Each end of a drone's tail control surface turns in a nylon bush, 7 mm outside, and this part holds the bush in the fixed tail panel. The panel's section is symmetrical, with a 300 mm chord and skins of 0.5 mm. From the leading edge, carbon tubes of 20 and 14 mm cross on the chord line at 60 and 185 mm, and the hinge axis lies at 225 mm, 7 mm above the outside of the lower skin. The panel is only 13 mm deep there. Behind the hinge, the strip of fixed skin beside the moving surface needs support too. If the servo stalls, up to 82 N reaches one bush. Two panels with two ends each make 240 parts a year, exposed to damp.

One flat shape does for both ends and both panels, so 240 a year come off the laser from plywood, varnished afterwards. I take 3 mm, because this part carries a bearing.

The tight place is the hinge. A 7.2 mm hole for the bush leaves about 2 mm of wood above it and 2.7 mm below. At 82 N the thinner side shears at 82 / (2 × 2 × 3) = 7 MPa, and the bonded skin backs it up.

The part fills the section inside the skins and runs on to 55 mm behind the hinge, where it is only about 3 mm high; further back there is no useful depth. Holes of 20.2 and 14.2 mm are bonded to the tubes. Three windows lighten the front, one ahead of the first tube and two between the tubes, and the wood round the hinge stays whole.

CAD program (OpenSCAD, mm):

```openscad
/*
Tail hinge rib.

The origin is on the hinge axis, at mid-thickness; x runs aft, parallel to the flat rear part of the lower skin and so 4.6 degrees off the chord line, and y up.
*/

$fn = 96;

SIDES = [1, -1];  // upper, lower
BOND = 0.15;
SKIN = 0.5;
EDGE_GAP = 0.1;
RIB = 3;
TAIL_SLOPE = 0.08;
TAIL_FOIL = [[0, 0], [0, 0.03], [0.05, 0.06], [0.15, 0.85 * TAIL_SLOPE], [0.26, 0.74 * TAIL_SLOPE]];
TAIL_CHORD = 300;
HINGE_SHARE = 0.75;  // share of the chord
HINGE_HIGH = 7;
BUSH_D = 7;
WEB_Y = -10.5;
RIB_POST = 8;
RIB_FLANGE = 5;
RIB_WINDOW = 62;
TAIL_SPARS = [[60, 0, 20], [185, 0, 14]];  // front, rear: along the chord, up, diameter

STEPS = 16;
FINE_STEPS = 128;
eps = 0.1;

edge = SKIN + EDGE_GAP;
inset = SKIN + BOND;
tilt = atan(TAIL_SLOPE);
axis = [HINGE_SHARE * TAIL_CHORD, -edge - (1 - HINGE_SHARE) * TAIL_CHORD * TAIL_SLOPE]
     + HINGE_HIGH * [-sin(tilt), cos(tilt)];

// From the chord line's frame to the hinge's.
function to_hinge(p) =
    let (d = p - axis)
    [d.x * cos(tilt) + d.y * sin(tilt), d.y * cos(tilt) - d.x * sin(tilt)];

end = to_hinge([TAIL_CHORD, -edge]).x - 20;

// The last two points of de Casteljau's scheme.
function tangent_row(row, t) =
    len(row) > 2
        ? tangent_row([for (i = [0 : len(row) - 2]) row[i] + (row[i + 1] - row[i]) * t], t)
        : row;

// Points of the upper (1) or lower (-1) side from the leading to the trailing edge.
function contour(face, steps) =
    let (poles = [for (p = TAIL_FOIL)
        [p[0] * TAIL_CHORD, face * (p[1] * TAIL_CHORD + (p[1] > 0 ? edge : 0))]])
    [
        for (k = [0 : steps])
            let (t = k / steps,
                 row = tangent_row(poles, t),
                 step = row[1] - row[0],
                 way = step / norm(step))
            row[0] + step * t + face * inset * [way.y, -way.x],
        [TAIL_CHORD, face * (edge - inset / cos(tilt))]
    ];

// A contour in the hinge's frame that stops at end.
function side(face, steps) =
    let (spots = [for (p = contour(face, steps)) to_hinge(p)],
         a = spots[steps],
         b = spots[steps + 1])
    [
        for (i = [0 : steps]) spots[i],
        a + (b - a) * (end - a.x) / (b.x - a.x)
    ];

upper = side(SIDES[0], STEPS);
lower = side(SIDES[1], STEPS);

module foil() {
    top = side(SIDES[0], FINE_STEPS);
    low = side(SIDES[1], FINE_STEPS);
    polygon(concat(top, [for (i = [len(low) - 1 : -1 : 1]) low[i]]));
}

module rounded_rectangle(wide, high, r) {
    offset(r = r)
        square([wide - 2 * r, high - 2 * r], center = true);
}

// A row of windows with posts between them.
module windows(start, stop) {
    if (stop - start >= 2 * RIB_POST) {
        count = ceil((stop - start) / RIB_WINDOW);
        wide = (stop - start + RIB_POST) / count - RIB_POST;
        for (k = [0 : count - 1]) {
            x = start + k * (wide + RIB_POST);
            top = min(lookup(x, upper), lookup(x + wide, upper)) - RIB_FLANGE;
            low = max(lookup(x, lower), lookup(x + wide, lower)) + RIB_FLANGE;
            translate([x + wide / 2, (top + low) / 2])
                rounded_rectangle(wide, top - low, min(6, (top - low) / 2 - 0.5));
        }
    }
}

// The room inside the skins, less spar holes and windows.
module rib_sketch() {
    open_to = WEB_Y - RIB_POST;
    starts = [
        upper[0].x + 18,
        for (s = TAIL_SPARS) to_hinge([s[0], s[1]]).x + s[2] / 2 + RIB_POST
    ];
    stops = [
        for (s = TAIL_SPARS) to_hinge([s[0], s[1]]).x - s[2] / 2 - RIB_POST,
        open_to
    ];
    difference() {
        foil();
        for (s = TAIL_SPARS)
            translate(to_hinge([s[0], s[1]]))
                circle(d = s[2] + 0.2);
        for (i = [0 : len(starts) - 1])
            windows(starts[i], stops[i]);
        circle(r = BUSH_D / 2 + 0.1);
    }
}

linear_extrude(height = RIB, center = true)
    rib_sketch();
```
